Under each of a circuit breaker's six terminals the end of an M6 screw sticks out below its nut, at up to 690 V and close to a panel that may be metal; this cup has to enclose it. It slides in from the end of the case along a stepped slot that stops 10 mm behind the screw's axis, with the case's end face 10 mm in front of it: above the panel the slot is 15.8 mm wide from 1.6 mm, 21.3 mm wide between 3.8 and 7.2 mm, 18.3 mm wide from there to 8.4 mm, and 15.8 mm wide again above that. The nut's underside is at 9.8 mm, and the cap that holds the nut reaches into the cup with a round spigot, 13.3 mm across, between 10.5 and 8.6 mm; 600,000 cups are needed a year.

The cup is an insulating pot that must also stay in an open-ended slot. Glass-filled polyamide of class V0 does both, and at 600,000 a year it is injection moulded, with the parting line under the rim.

- **Inside.** The bore is 13.5 mm at the top, so the cap's 13.3 mm spigot drops in and keeps the cup from sliding out again. No screw or glue is needed.
- **Depth.** The floor's upper face is 3 mm above the panel, which gives the screw 9.8 - 3 = 6.8 mm below the nut.
- **Walls.** The side is about 1 mm thick and the floor 1.4 mm, with no gap for the screw to face the panel.
- **Rim.** It is 21 mm across and 3 mm high at its edge. It runs in the slot's wide step, so the cup cannot lift or drop.
- **Flats.** Two flats 19.8 mm apart fit the rim between the slot's end and the case's end face, which are 20 mm apart.

Twelve round notches divide the rim into ribs.

CAD program (build123d, mm):

```python
"""Ribbed cup."""

from build123d import *

SIDES = (-1, 1)
BAY_FLOOR = 10.5
CUP_FOOT = 1.6
ADD = Mode.ADD
CUT = Mode.SUBTRACT


def prism(sketch, start, end, plane=Plane.XY, draft=0, mode=ADD):
    """A sketch extruded between two levels of a plane, narrowing toward the end."""
    way = Vector(0, 0, end - start).normalized()
    solids = extrude(sketch, abs(end - start), way, mode=Mode.PRIVATE).solids()
    if draft:
        solids = [s.draft(s.faces() - s.faces().filter_by(Plane.XY), Plane((0, 0, 0), z_dir=way), draft) for s in solids]
    return add([plane.offset(start) * s for s in solids], mode=mode)


def block(us, vs, levels, plane=Plane.XY, draft=0, mode=ADD, r=0):
    with BuildSketch() as s, Locations((sum(us) / 2, sum(vs) / 2)):
        Rectangle(abs(us[1] - us[0]), abs(vs[1] - vs[0]))
        if r:
            fillet(s.vertices(), r)
    return prism(s.sketch, *levels, plane, draft, mode)


def span(half, middle=0):
    return middle - half, middle + half


def outline(*corners):
    """A face from corners (u, v) or (u, v, radius)."""
    with BuildSketch() as s:
        Polygon(*[c[:2] for c in corners])
        for c in corners:
            if len(c) > 2:
                fillet(s.vertices().sort_by_distance((*c[:2], 0))[0], c[2])
    return s.sketch


def revolved(*corners):
    with BuildPart() as p:
        with BuildSketch(Plane.XZ):
            add(outline(*corners))
        revolve()
    return p.part


with BuildPart() as p:  # the cone starts at the foot's rim
    add(revolved((0, CUP_FOOT), (7.75, CUP_FOOT), (7.75, 2.4), (10.5, 4), (10.5, 7), (9, 7), (8.8, 8.2), (7.75, 8.2), (7.75, BAY_FLOOR),
                 (6.75, BAY_FLOOR), (6.65, 3, 1), (0, 3)))
    with Locations((0, 0, 5)), PolarLocations(10.6, 12, 15):
        Cylinder(1.3, 6, mode=CUT)
    for s in SIDES:
        block(span(1.4), (s * 7.5, s * 9.9), (4, 2.4))
        block(span(5), (s * 9.9, s * 11), (2, 8), mode=CUT)

result = p.part
```
